One piece serves as right thigh and right upper arm of a small indoor robot, ten a year. It holds a servo with a 40.4 x 20 mm case, its output 10.1 mm from the near end, its floor 26.7 mm below the ears and its one ear's two holes 34.85 mm from the output axis, 10 mm apart; on that axis, behind the floor, a bush with a cup 7.2 mm wide and 1.3 mm deep is fixed by an M3 screw, and the previous bracket swings past at 14.5 mm. The next joint's axis is parallel and 57.5 mm away, its middle 4 mm further toward the bush's side: there a horn arm 8.3 mm wide and 3 mm thick, with an M3 thread 10 mm out and a black steel plate of 10 x 5.6 x 0.61 mm under that screw's head, drives the piece, a 10.5 mm bush supports it opposite, and the next servo's corners sweep 13.8 mm. Expect 1.96 N m at stall, 22 N of weight, and a 3 mm lead from each servo's near end, the held servo's to guide along one side.

Both ends carry a servo's full torque, so the piece is sintered PA12, which doesn't split along layers as a filament print would. It is printed with the joint axes upright, to keep stub and bore round.

At the held servo, 1.6 mm walls round the floor take the torque, and a block under the ear takes two screws. The walls stop 7 mm past the axis, which keeps their corners within 13.7 mm, inside the previous bracket's path. A 7 mm stub, 1.5 mm high, carries the bush and a threaded insert.

The other end is a U. One cheek has an 8.5 mm channel for the horn, with a centre screw and a second screw through the horn's arm. The other has a 10.85 mm bore for the bush. The U's base stands 14.5 mm from the axis, 0.7 mm clear of the turning servo. A groove 3 mm deep in the base lets the next servo's lead round the corner, and a clip on the nest's wall holds the held servo's lead.

The model, in build123d:

```python
"""Mirrored link. Right thigh or upper arm.

The held servo's output axis is the z axis, with the bush toward -z; its ears' underside lies at z = 7.2, and the next joint's axis at x = -57.5."""

from functools import cache
from build123d import *

PLAY = 0.2  # printed pieces that are pushed together
RUN = 0.35
GAP = 0.5  # between faces that pass each other
LEAD = 0.4  # lead-in chamfers
CLEAR_3 = 3.4
PILOT_22 = 1.75
INSERT_D = 4
SERVO_L, SERVO_W = 40.4, 20
SERVO_NEAR = 10.1  # from the output's axis to the near end
SERVO_FAR = SERVO_L - SERVO_NEAR
SERVO_UP = 10
SERVO_DOWN = 26.7
EAR_PITCH, EAR_ACROSS = 49.5, 10
FAR_HOLES = [(SERVO_NEAR - SERVO_L / 2 - EAR_PITCH / 2, s * EAR_ACROSS / 2) for s in (-1, 1)]
COLLAR_H = 1.6
SPLINE_H = 3.8
SPLINE_TIP = SERVO_UP + COLLAR_H + SPLINE_H
HORN_WEB = 1.2
HORN_T = 3
HORN_W = 8.3
HORN_TOP = SPLINE_TIP + HORN_WEB
SHORT_ARM = 10
ARM_END = 3.5
HORN_SUNK, HORN_FLOOR = 2, 2.2  # a horn lies this deep in its piece, under a floor this thick
CHEEK_GRIP = 1.2
LIMB_W = 20
YOKE_SPAN = 52
CHEEK_T, CHEEK_END = 3.5, 8
YOKE_THROAT = 14.5  # from the axis to the base
YOKE_BEND, YOKE_INNER_BEND, CHEEK_CORNER = 5, 1.5, 2
SEAT_D = 8.5  # sunk seat of the centre screw
WINDOW_L, WINDOW_W = 6, 10.4  # recess of the black plate under the horn's screw
SERVO_Z = YOKE_SPAN / 2 - HORN_FLOOR - HORN_TOP
PLATE_IN = SERVO_Z - SERVO_DOWN
PLATE_OUT = CHEEK_T + GAP - YOKE_SPAN / 2
NEST_WALL, NEST_H, NEST_REACH, NEST_LIP_W = 1.6, 7.2, 7, 12  # the nest round the servo's floor cap; its walls end inside the yoke's sweep
NEST_W, NEST_END, NEST_TOP = SERVO_W + 2 * (PLAY + NEST_WALL), SERVO_NEAR + PLAY + NEST_WALL, PLATE_OUT + NEST_H
BLOCK_IN, BLOCK_OUT = SERVO_FAR + PLAY, 38  # the block under the far ear
CLIP_X, CLIP_L, CLIP_WAY, CLIP_T = -12, 4, 3.4, 1.2  # holds the lead on the nest's wall
LEAD_GROOVE_R, LEAD_GROOVE_Z, LEAD_GROOVE_W = 17.5, -17.5, 6.5  # the lead's room in the yoke's base
STUB_D, STUB_H = 7, 1.5  # carries the idler bush
BUSH_D = 10.5
LINK_L, LINK_STEP = 57.5, 4  # axis to axis; the next yoke stands toward the idler side
POST_L = 8  # depth of the ear screws' pilots
LIP_H = 2
LOW = (Align.CENTER, Align.CENTER, Align.MIN)
HIGH = (Align.CENTER, Align.CENTER, Align.MAX)
CUT = Mode.SUBTRACT
Z = Vector(0, 0, 1)


def block(x, y, z, mode=Mode.ADD):
    """A box between two values on each axis."""
    with Locations(tuple(sum(pair) / 2 for pair in (x, y, z))):
        Box(*(abs(b - a) for a, b in (x, y, z)), mode=mode)


def boss(at, way, d, length, mode=Mode.ADD):
    with Locations(Plane(at, z_dir=way)):
        Cylinder(d / 2, length, align=LOW, mode=mode)


def bore(at, way, d, depth, lead=0.0):
    """A hole from a point on a face, with a lead-in at its mouth."""
    boss(at, way, d, depth, CUT)
    if lead:
        with Locations(Plane(at, z_dir=way)):
            Cone(d / 2 + lead, d / 2, lead, align=LOW, mode=CUT)


def both(size):
    return -size / 2, size / 2


def channel(plane, width, mouth, reach, tip=None):
    """A horn or a stub slides along this from the mouth, which is flared, until it meets the end. With a tip, it narrows beyond the axis."""
    half = (width + PLAY) / 2
    edge = [(-mouth, half + 0.8), (1.2 - mouth, half), *([(0, half)] if tip else []), (reach + PLAY / 2, ((tip or width) + PLAY) / 2)]
    with BuildSketch(plane) as way:
        Polygon(*[(x, -y) for x, y in edge], *edge[::-1], align=None)
    return way.sketch


def idler_stub(at, way, plate):
    """Stands out from a side plate of that thickness; the insert for the bush's screw goes into it."""
    end = Vector(at) + way * STUB_H
    with Locations(Plane(end, z_dir=-way)):
        Cone(STUB_D / 2 - LEAD, STUB_D / 2, LEAD, align=LOW)
    boss(at, way, STUB_D, STUB_H - LEAD)
    bore(end, -way, INSERT_D, STUB_H + plate)


@cache
def servo_holder(clips=(), lip=True):
    """The nest round a limb servo's floor cap takes its torque; the block under its ear takes the screws. The servo shuts the clips over its own lead."""
    room = SERVO_W / 2 + PLAY
    with BuildPart() as holder:
        with BuildSketch(Plane.XY.offset(PLATE_OUT)):
            edge = [(NEST_END, NEST_LIP_W / 2), (NEST_REACH, NEST_W / 2), (-BLOCK_OUT, NEST_W / 2)]
            Polygon(*edge, *[(x, -y) for x, y in edge[::-1]], align=None)
        extrude(amount=PLATE_IN - PLATE_OUT)
        block((-BLOCK_OUT, NEST_REACH), both(NEST_W), (PLATE_IN, NEST_TOP))
        block((-BLOCK_IN, NEST_REACH), both(2 * room), (PLATE_IN, NEST_TOP), CUT)
        chamfer(holder.edges(Select.LAST).filter_by(Axis.X).filter_by(lambda e: abs(e.center().Y) < NEST_W / 2 - PLAY).group_by(Axis.Z)[-1], LEAD)
        if lip:
            block((SERVO_NEAR + PLAY, NEST_END), both(NEST_LIP_W), (PLATE_IN, PLATE_IN + LIP_H))
        block((-BLOCK_OUT, -BLOCK_IN), both(LIMB_W), (PLATE_OUT, SERVO_Z))
        for s in clips:
            length, outer = (CLIP_X - CLIP_L, CLIP_X), SERVO_W / 2 + CLIP_WAY
            block(length, (s * (room + LEAD), s * (outer + CLIP_T)), (NEST_TOP - NEST_WALL, NEST_TOP + CLIP_WAY + CLIP_T))
            block(length, (s * room, s * outer), (NEST_TOP, NEST_TOP + CLIP_WAY), CUT)
        idler_stub((0, 0, PLATE_OUT), -Z, PLATE_IN - PLATE_OUT)
        for x, y in FAR_HOLES:
            bore((x, y, SERVO_Z), -Z, PILOT_22, POST_L, LEAD)
    return holder.part


def fork(base, horn, throat=YOKE_THROAT, corner=CHEEK_CORNER, bend=YOKE_BEND, span=YOKE_SPAN, width=LIMB_W, end=CHEEK_END, floor=HORN_FLOOR, screw=CLEAR_3, eye=0):
    """A U that slides over a servo: the horn's channel and the centre screw in the upper cheek, the stub's channel and the idler's bore in the lower one.
    horn: its width, reach, width at the tip if it tapers, and thickness."""
    wide, reach, tip, thick = horn
    roof, lower = span / 2 - floor, CHEEK_T - span / 2
    with BuildPart() as u:
        with BuildSketch(Plane.XZ) as side:
            with Locations((-end, 0)):
                Rectangle(end + throat + base, span, align=(Align.MIN, Align.CENTER))
            with Locations((-end, lower)):
                Rectangle(end + throat, roof - HORN_SUNK - lower, align=Align.MIN, mode=CUT)
            fillet(side.vertices().group_by(Axis.X)[1], YOKE_INNER_BEND)
            fillet(side.vertices().group_by(Axis.X)[-1], bend)
        extrude(amount=width / 2, both=True)
        fillet(u.edges().filter_by(Axis.Z).group_by(Axis.X)[0], corner)
        if eye:
            boss((0, 0, -span / 2), Z, eye, CHEEK_T)
        bore((0, 0, span / 2), -Z, SEAT_D, floor - CHEEK_GRIP)
        extrude(channel(Plane.XY.offset(roof), wide, end, reach, tip), amount=-max(thick + PLAY / 2, HORN_SUNK), mode=CUT)
        bore((0, 0, roof), Z, screw, floor)
        extrude(channel(Plane.XY.offset(lower), STUB_D + PLAY, end, 0), amount=GAP - STUB_H - PLAY, mode=CUT)
        bore((0, 0, -span / 2), Z, BUSH_D + RUN, CHEEK_T, LEAD)
    return u.part


def limb_fork(base):
    """A second screw holds the horn's arm, through a plate in the cheek's recess. The base passes over the servo's lead."""
    with BuildPart() as u:
        add(fork(base, (HORN_W, SHORT_ARM + ARM_END, None, HORN_T)))
        with Locations((SHORT_ARM, 0, YOKE_SPAN / 2)):
            Box(WINDOW_L, WINDOW_W, HORN_FLOOR - CHEEK_GRIP, align=HIGH, mode=CUT)
        bore((SHORT_ARM, 0, YOKE_SPAN / 2), -Z, CLEAR_3, HORN_FLOOR)
        bore((0, 0, LEAD_GROOVE_Z), Z, 2 * LEAD_GROOVE_R, LEAD_GROOVE_W)
    return u.part


@cache
def make_link():
    """Left thigh or upper arm: holds one servo and straddles the next."""
    with BuildPart() as link:
        add(servo_holder(clips=(1,)))
        with Locations((-LINK_L, 0, -LINK_STEP)):
            add(limb_fork(LINK_L - BLOCK_OUT - YOKE_THROAT))
    return link.part


with BuildPart() as link:
    add(mirror(make_link(), Plane.XZ, mode=Mode.PRIVATE))

result = link.part
```
